In a ball-guided slide the ball cages can creep along their tracks. A small part on a rail's end has to push the cage back at full stroke. Four go into each slide, 6,000 a year. Datum: the axis of its one M3 screw in the rail's end, with distances toward the balls positive.

- Cage edge: from 6.55 to 9.05 mm.
- Opposite rail, which moves past: from 9.3 mm.
- On some rails a second such part sits back to back with this one. The boundary is at −4.2 mm.
- The surface that the rail is seated on runs 6.5 mm to one side of the screw and extends past the rail's end. The rail is 12 mm high.
- Thickness: at most 2 mm under the screw head.
- The push is light, only the cage's friction, but the part may not turn on its screw.
- Greasy surroundings, 5 to 50 °C.

A flat plate does this job, and 6,000 a year suits a compound die that pierces and blanks in one stroke. I use 1.5 mm stainless 304 strip, which needs no coating after cutting. Tumbling takes the burr off.

The nose reaches 8.3 mm from the screw. It covers 1.75 mm of the cage's 2.5 mm thickness and still passes the opposite rail with 1 mm to spare. The tail is 4 mm long, so two plates back to back keep 0.4 mm between them.

One screw alone would let the plate swing. Its long edge therefore lies 0.2 mm from the surface under the rail and meets it before the nose can move far. The plate is 11.6 mm high, 0.2 mm short of the rail on each side. The hole is 3.4 mm and the corners have 1 mm radius.

The part in FreeCAD (millimetres):

```python
"""End piece. Its nose (+x) reaches across the cage's way; its -y edge lies by the rail's seat, which keeps it from turning."""

import FreeCAD as App
import Part
from FreeCAD import Vector

CLEARANCE = {3: 3.4, 4: 4.5, 5: 5.5, 6: 7}
RAIL_H = 12
TRACK_H = 6.5  # from a rail's seat to the balls' centres
END_T, END_NOSE, END_TAIL, END_PLAY, END_R = 1.5, 8.3, 4, 0.2, 1

piece = Part.makeBox(END_TAIL + END_NOSE, RAIL_H - 2 * END_PLAY, END_T, Vector(-END_TAIL, END_PLAY - TRACK_H, 0))
piece = piece.makeFillet(END_R, [e for e in piece.Edges if e.BoundBox.ZLength > END_T / 2])
piece = piece.cut(Part.makeCylinder(CLEARANCE[3] / 2, END_T + 2, Vector(0, 0, -1)))

result = piece
Part.show(result)
```
